- Purpose: keep fingers, hair and grit out of the belt drive at the end of a sweeping roller.
- Datum: the roller's axis, on the outer face of a steel cheek.
- Roller pulley: 35 mm over its flanges; its hub and shaft reach 32 mm out from the cheek.
- Motor pulley: 18 mm across, 70 mm ahead of the axis and 8° up; its shaft reaches 25 mm. Four M3 screw heads sit round it on a 31 mm square, and can shift 1 mm along the belt.
- Bearing housing on the roller's axis: 48 mm long, 29 mm high.
- The belt runs 13 to 23 mm from the cheek.
- Limits: floor 30 mm below the axis; a tyre 47 mm behind it.
- Must come off for a belt change. 3,000 a year.

A cup over both pulleys does the job in one piece. It is moulded in ABS with 2.2 mm walls and 1° of draft, and parts at its open rim.

It is 35 mm deep, which leaves 0.8 mm over the roller's shaft end. Round the roller it measures 27.5 mm to the rear and 21 mm down from the axis; its top slopes up toward the motor and stands 25 mm above the axis. The first clears the bearing housing by 1.3 mm, the second the pulley's flange by about 0.9 mm. That leaves 9 mm to the floor and nearly 20 mm to the tyre. At the motor the half size is 23 mm, to pass round the shifted screw heads.

Outside lugs would take more room, so a single M4 screw stands in a well inside the belt's loop, 40 mm from the roller's axis. The well is 12.4 mm across at its foot and keeps nearly 3 mm from each strand. Its floor lies on the cheek, so the screw clamps solid plastic.

The screw's grip alone doesn't surely keep the guard from turning about it, and a turn of 1.3° would bring the lower wall onto the spinning pulley's flange. So the rear rim has a tongue 8 mm wide, 2 mm thick and 2.5 mm long, which sits in a slot in the cheek with 0.2 mm of play all round. With the screw's own play of 0.25 mm in its hole, the lower wall can rise about 0.2 mm, and keeps over 0.6 mm from the flange.

The cheek's designer is asked for that slot: 8.4 mm high and 2.4 mm wide, right through the sheet, with its middle 26.4 mm behind the roller's axis and level with it. It clears the bearing housing by 1.2 mm, and the guard's rim covers all but 0.1 mm along each side.

The model, in FreeCAD:

```python
"""Sweeper guard. x runs to the rear, y up and z out from the cheek. k = 0 picks this guard's values; those for k = 1 are a sister guard's."""

import math
import FreeCAD as App
import Part
from FreeCAD import Vector

BELT_PITCH = (3, 5)
BELT_TEETH = (71, 48)
MOTOR_TEETH = (16, 20)
ROLLER_TEETH = (32, 20)
GUARD_H, GUARD_WALL, GUARD_ROLLER, GUARD_MOTOR, GUARD_SCREW_AT = 35, 2.2, (27.5, 21), 23, (40, 26)  # belt guards: half sizes round each pulley
GUARD_TONGUE = 2, 8, 2.5  # thickness, width and length; its slot in the cheek is 0.2 larger all round
SWEEP_MOTOR_ANGLE = 172


def tan(angle):
    return math.tan(math.radians(angle))


def polar(r, angle):
    return r * math.cos(math.radians(angle)), r * math.sin(math.radians(angle))


def rod(place, d, z0, z1, draft=0):
    """A round bar along z through a place, d across at z0, which narrows by draft toward z1."""
    start = place + Vector(0, 0, z0)
    direction = Vector(0, 0, 1 if z1 > z0 else -1)
    length = abs(z1 - z0)
    if draft:
        return Part.makeCone(d / 2, d / 2 - length * tan(draft), length, start, direction)
    return Part.makeCylinder(d / 2, length, start, direction)


def holes(places, d, depth=12):
    """Holes along the screws at those places."""
    return [rod(place, d, 0.5, -depth) for place in places]


def outline(points, z):
    """A closed wire at height z through (x, y) corners; a third number rounds that corner."""
    corners = []
    for i, p in enumerate(points):
        corner = Vector(p[0], p[1], z)
        if len(p) == 2:
            corners.append((corner,))
            continue
        r = p[2]
        before, after = points[i - 1], points[(i + 1) % len(points)]
        back = Vector(before[0], before[1], z) - corner
        ahead = Vector(after[0], after[1], z) - corner
        half = back.getAngle(ahead) / 2
        back.normalize()
        ahead.normalize()
        middle = back + ahead
        middle.normalize()
        reach = r / math.tan(half)
        corners.append((corner + back * reach, corner + middle * (r / math.sin(half) - r), corner + ahead * reach))
    edges = []
    for i, corner in enumerate(corners):
        if len(corner) == 3:
            edges.append(Part.Arc(*corner).toShape())
        edges.append(Part.LineSegment(corner[-1], corners[(i + 1) % len(corners)][0]).toShape())
    return Part.Wire(edges)


def mirrored(half):
    """The corners of a symmetric outline, from those of its half at +x."""
    return [*half, *[(-p[0], *p[1:]) for p in reversed(half)]]


def pitch_radii(k):
    """Of a head's pulleys, on the motor and on the roller."""
    return [teeth[k] * BELT_PITCH[k] / (2 * math.pi) for teeth in (MOTOR_TEETH, ROLLER_TEETH)]


def belt_centres(k):
    """The distance between a head's pulleys at which its belt is taut."""
    (small, large), length = pitch_radii(k), BELT_TEETH[k] * BELT_PITCH[k]
    c = length / 3
    for _ in range(20):
        a = math.asin((large - small) / c)
        c = (length - math.pi * (large + small) - 2 * a * (large - small)) / (2 * math.cos(a))
    return c


CENTRES = (belt_centres(0), belt_centres(1))
MOTOR_ANGLES = (SWEEP_MOTOR_ANGLE, 90)
GUARD_SCREWS = [Vector(*polar(r, angle), GUARD_WALL) for r, angle in zip(GUARD_SCREW_AT, MOTOR_ANGLES)]


def guard_body(k, inset):
    """A cup round both pulleys of a head, or the room inside it."""
    def section(z):
        less = inset + z * tan(1)
        (x, y), m, (a, b), small, large = polar(CENTRES[k], MOTOR_ANGLES[k]), GUARD_MOTOR - less, (size - less for size in GUARD_ROLLER), 7 - less, 13 - less
        lying = [(a, -b, large), (a, b, large), (x + m, y + m, large), (x - m, y + m, small), (x - m, y - m, small), (-a, -b, large)]
        standing = mirrored([(a, -b, large), (a, b, large), (m, y + m, small)])
        return outline((lying, standing)[k], z)
    return Part.makeLoft([section(0), section(GUARD_H - inset)], True, True)


def guard_tongue():
    """It runs from the rear wall into the cheek's slot, and keeps the guard from turning about its screw."""
    t, w, length = GUARD_TONGUE
    def section(z):
        x, y = t / 2 + z * tan(1), w / 2 + z * tan(1)
        wire = outline(mirrored([(x, -y), (x, y)]), z)
        return wire.translated(Vector(GUARD_ROLLER[0] - GUARD_WALL / 2, 0, 0))
    return Part.makeLoft([section(-length), section(1)], True, True)


k = 0

screw, depth = GUARD_SCREWS[k], GUARD_H - GUARD_WALL
guard = guard_body(k, 0).cut(guard_body(k, GUARD_WALL))
guard = guard.fuse([guard_tongue(), rod(screw, 12.4, -GUARD_WALL, depth - 1, -1)]).removeSplitter()
guard = guard.cut([rod(screw, 8.4, 0, depth, -1), *holes([screw], 4.5)]).removeSplitter()

result = guard
Part.show(result)
```
